This gear turns a switch arm through 180° and holds it for good. From its underside up: a 7-tooth, 20° pinion of module 0.4, its profile shifted out by 0.16 mm and its tips 3.84 mm across, at 6.0 mm centres drives it over the first 4.4 mm; a 1.2 mm potentiometer shaft, with a 0.24 mm deep flat on its last 2.5 mm, ends at 4.0 mm and must turn with it without play; a fixed roof at 5.5 mm has a 5.46 mm bearing bore up to 6.9 mm; and the 2.0 mm thick arm lies at 7.1 mm, its bore 4.8 mm with flats 1.6 and 1.8 mm from the axis. Fixed ribs above 4.45 mm, from a radius of 3.25 mm out to the case's wall at 5.06 mm, face each other at 68° and 286° (pinion at 0°) and must stop it after 186°, the 1.8 mm flat and the potentiometer shaft's flat both facing 270° at the latter. It carries 0.06 N m, briefly 0.18, in damp air; 20,000 a year.

One acetal moulding serves as wheel, bearing journal, stop and arm seat, so the angle between stop and arm is fixed in the mould. Acetal keeps its strength in damp air and can be staked hot.

- The wheel has a 4.3 mm face and is cored 2.8 mm deep from below, to avoid sinks.
- A 31° lug, 4.85 mm in radius, fills two tooth gaps that never reach the pinion. It leaves 186° between the ribs.
- The journal is 5.4 mm, with 0.06 mm of play, above a 6.2 mm shoulder that stops 0.15 mm below the roof.
- The bore's round mouth guides the shaft before the flat engages. A small ridge presses the shaft against the flat, and the bore's floor seats on its end.
- Once staked, the seat fills the arm's keyed bore, its 1.8 mm flat on the lug's side, and a 5.2 x 0.4 mm head holds the arm down.
- A 1.4 mm hole, 4.3 mm deep as moulded and 4 mm once staked, centres the hot punch.
- That head is 0.4 mm too wide to pass the arm's bore, so it is formed only after the arm is on. The seat is moulded 4.7 mm in diameter, with flats 1.55 and 1.75 mm from the axis, which leaves the arm 0.05 mm a side to slip on. It is 2.7 mm long: the 0.7 mm that stands above the arm gives the plastic to fill that gap and form the head, about 9 mm3 in all.

The part in build123d (millimetres):

```python
"""Output gear, as moulded, before its seat is staked over the arm.

Its underside lies at Z 0, and its stop lug looks along +X, which is the brief's 270 degrees when the lug lies on the rib at 286.
TOWER_TOP, TOWER_CEILING, GEAR_Z, POT_SHAFT_TOP and ARM_Z are heights above the case's seam, 4.7 below that underside.
"""

import math
from build123d import *

THIN_WALL = 0.9  # beside the wheels
EDGE_R, INSIDE_R, ROOT_R = 0.2, 0.3, 0.2
TOWER_TOP = 11.1
TOWER_CEILING = TOWER_TOP - THIN_WALL
MESHES = [(0.2, 9, 47), (0.25, 10, 38), (0.3, 8, 32), (0.4, 7, 23)]
TEETH = [(0.45, 1.35, 0.75), (0.4, 1.35, 0.7), (0.35, 1.3, 0.65), (0.4, 1.3, 0.58)]
PRESSURE_ANGLE, BACKLASH = 20, 0.04
TIP_CLEARANCE = [0.35, 0.35, 0.2, 0.2]  # for each mesh, in modules; the nylon wheels need room to swell in damp air
ROOT_BLEND = [(0.15, 0.2), (0.25, 0.2)]  # for pinions and wheels, a point of the root: so far across the gap, and up toward the flank
GEAR_FACE, GEAR_GAP = [0.8, 1.0, 1.9, 4.3], 0.25  # of the first, second, third and output wheels
GEAR_Z = [(k + 1) * GEAR_GAP + sum(GEAR_FACE[:k]) for k in range(len(GEAR_FACE))]  # their undersides
END_PLAY = 0.15  # along the shafts; an idle gear has half of it at each face
PRESS = 0.01  # on the diameter; a knurl or a ridge makes up for the bore's scatter
SLIP = 0.1  # on the diameter and across the flats, of the moulded seat in the arm's bore
RIDGE_R, RIDGE_H = 0.15, 0.04  # crush ridges in a bore
FLAT = 0.2  # depth of a shaft's flat, in diameters
LEAD_IN, BORE_LEAD = 0.1, 0.15
JOURNAL_D = 5.4
THRUST_D = 6.2
KEY_D, KEY_FLATS, KEY_R = 4.8, (1.6, 1.8), 0.5  # the arm's seat; its unequal flats let the arm on one way only
HEAD_D, HEAD_H = 5.2, 0.4  # the shaft's end, staked over the arm with a hot punch
CORE_D, CORE_DEPTH = 1.4, 4.0  # cores the shaft out and centres the punch; the depth is as staked
HUB_D, RIM_D, RECESS_DEPTH = 3.2, 6.0, 2.8  # the output wheel is cored from below
STOP_R = 4.85
STOP_ANGLE = 2 * 360 / MESHES[3][2]
DEPLOY = 6  # the swing at which the switch stands level, and the lug lies on the rib
SWING = (DEPLOY - 180, DEPLOY)
OUTPUT_ANGLE = 180 - sum(SWING) / 2  # at mid travel the stop lug looks away from the pinion
KEY_ANGLE = -DEPLOY - OUTPUT_ANGLE  # of the arm's seat, from the stop lug
POT_SHAFT_D, POT_SHAFT_TOP, POT_FLAT_L = 1.2, 8.7, 2.5  # the flat begins well inside the output gear's hub
ARM_Z, ARM_T = 11.8, 2.0
ON_FLOOR = (Align.CENTER, Align.CENTER, Align.MIN)


def level(z):
    return Plane.XY.offset(z)


def polar(radius, degrees):
    return radius * math.cos(math.radians(degrees)), radius * math.sin(math.radians(degrees))


def face_at(part, z):
    """The largest level face at z."""
    return part.faces().filter_by(Plane.XY).filter_by_position(Axis.Z, z - 0.01, z + 0.01).sort_by(SortBy.AREA)[-1]


def tooth_outline(stage, wheel):
    """The involute teeth of a mesh's pinion or wheel, with round roots; one tooth points along +X."""
    module, *counts = MESHES[stage]
    shift, *addenda = TEETH[stage]
    teeth, alpha = counts[wheel], math.radians(PRESSURE_ANGLE)
    pitch_r = module * teeth / 2
    base_r = pitch_r * math.cos(alpha)
    tip_r = pitch_r + module * addenda[wheel]
    root_r = tip_r - module * (sum(addenda) + TIP_CLEARANCE[stage])
    # A wheel's flank begins where the pinion's tip leaves it, and a wide blend stiffens the tooth below that
    pinion_roll = module * math.sqrt((counts[0] / 2 + addenda[0]) ** 2 - (counts[0] / 2 * math.cos(alpha)) ** 2)
    foot_r = math.hypot(base_r, module * sum(counts) / 2 * math.sin(alpha) - pinion_roll) if wheel else base_r
    across, up = ROOT_BLEND[wheel]
    root = [(0, 1), (across, up), (0.5, 0), (1 - across, up), (1, 1)]
    thickness = module * (math.pi / 2 + 2 * (-shift if wheel else shift) * math.tan(alpha)) - BACKLASH / 2
    flank = [foot_r + part * (tip_r - foot_r) for part in (0, 0.1, 0.3, 0.6, 1)]

    def half(radius):
        roll = math.acos(base_r / radius)
        return math.degrees(thickness / 2 / pitch_r + math.tan(alpha) - alpha - math.tan(roll) + roll)

    step = 360 / teeth
    gap = step - 2 * half(foot_r)
    with BuildSketch() as outline:
        with BuildLine():
            for k in range(teeth):
                a = k * step
                for side in (-1, 1):
                    Spline(*[polar(r, a + side * half(r)) for r in flank])
                Line(polar(tip_r, a - half(tip_r)), polar(tip_r, a + half(tip_r)))
                Spline(*[polar(root_r + v * (foot_r - root_r), a + half(foot_r) + u * gap) for u, v in root])
        make_face()
    return outline.sketch


def bore_lead(d):
    """The lead-in at the lower mouth of a bore."""
    with BuildPart() as lead:
        Cone(d / 2 + BORE_LEAD, d / 2, BORE_LEAD, align=ON_FLOOR)
    return lead.part


def key_outline(z, angle=0.0, play=0.0):
    """The arm's bore, round with two flats, or the shaft that fills it."""
    with BuildSketch(level(z).rotated((0, 0, angle))) as outline:
        Circle((KEY_D - play) / 2)
        with Locations((0, (KEY_FLATS[0] - KEY_FLATS[1]) / 2)):
            Rectangle(2 * KEY_D, sum(KEY_FLATS) - play, mode=Mode.INTERSECT)
        fillet(outline.vertices().filter_by(lambda v: abs(v.Y) > 0.01), KEY_R)
    return outline.sketch


def flat_shaft_outline(z, d, play=0.0):
    """A shaft where it has its flat, or the bore that takes it."""
    with BuildSketch(level(z)) as outline:
        Circle((d + play) / 2)
        with Locations(((d + play) / 2 - FLAT * d, 0)):
            Rectangle(d, 2 * d, align=(Align.MIN, Align.CENTER), mode=Mode.SUBTRACT)
    return outline.sketch


def ridge_outline(d, count):
    """Ridges along a bore, which a shaft of diameter d crushes; the first lies toward -X."""
    with BuildSketch() as ridges:
        with PolarLocations(d / 2 - RIDGE_H + RIDGE_R, count, start_angle=180):
            Circle(RIDGE_R)
    return ridges.sketch


def output_wheel():
    """The output gear up to the shoulder that the arm lies on."""
    thrust, shoulder = TOWER_CEILING - END_PLAY - GEAR_Z[3], ARM_Z - GEAR_Z[3]
    bore_depth = POT_SHAFT_TOP - GEAR_Z[3]
    with BuildPart() as gear:
        extrude(tooth_outline(3, wheel=True), GEAR_FACE[3])
        Cylinder(THRUST_D / 2, thrust, align=ON_FLOOR)
        Cylinder(JOURNAL_D / 2, shoulder, align=ON_FLOOR)
        fillet([face_at(gear, z).inner_wires()[0].edge() for z in (GEAR_FACE[3], thrust)], ROOT_R)
        # Stop lug; it fills two tooth gaps that never come into mesh
        with BuildSketch(Plane.XZ.rotated((0, 0, -STOP_ANGLE / 2))):
            with Locations((JOURNAL_D / 2, 0)):
                Rectangle(STOP_R - JOURNAL_D / 2, thrust, align=Align.MIN)
        revolve(axis=Axis.Z, revolution_arc=STOP_ANGLE)
        # Core-out
        with BuildSketch():
            Circle(RIM_D / 2)
            Circle(HUB_D / 2, mode=Mode.SUBTRACT)
        extrude(amount=RECESS_DEPTH, mode=Mode.SUBTRACT)
        fillet(face_at(gear, RECESS_DEPTH).edges(), INSIDE_R)
        # The bore's round mouth guides the potentiometer's shaft, a ridge holds it against the flat, and its end seats on the floor
        Cylinder((POT_SHAFT_D - PRESS) / 2, bore_depth - POT_FLAT_L + END_PLAY, align=ON_FLOOR, mode=Mode.SUBTRACT)
        with BuildSketch():
            add(flat_shaft_outline(0, POT_SHAFT_D, -PRESS))
            add(ridge_outline(POT_SHAFT_D, 1), mode=Mode.SUBTRACT)
        extrude(amount=bore_depth, mode=Mode.SUBTRACT)
        add(bore_lead(POT_SHAFT_D - PRESS), mode=Mode.SUBTRACT)
    return gear.part


def core_hole(top):
    """The hole in the output shaft, from its floor up to top."""
    floor = ARM_Z + ARM_T + HEAD_H - CORE_DEPTH - GEAR_Z[3]
    with BuildPart() as hole:
        with Locations((0, 0, floor)):
            Cylinder(CORE_D / 2, top - floor, align=ON_FLOOR)
        fillet(hole.edges().group_by(Axis.Z)[0], INSIDE_R)
    return hole.part


shoulder = ARM_Z - GEAR_Z[3]
# The arm slips over the seat. Staking then swells it until it fills the arm's bore, and spreads its end to a head, so it is longer by their volume
seat, hole_area = key_outline(shoulder, KEY_ANGLE, SLIP), math.pi * CORE_D**2 / 4
volume = ARM_T * (key_outline(0).area - hole_area) + HEAD_H * (math.pi * HEAD_D**2 / 4 - hole_area)
length = round(volume / (seat.area - hole_area), 1)
with BuildPart() as gear:
    add(output_wheel())
    extrude(seat, length)
    chamfer(gear.edges().group_by(Axis.Z)[-1], LEAD_IN)
    add(core_hole(shoulder + length), mode=Mode.SUBTRACT)

result = gear.part
```
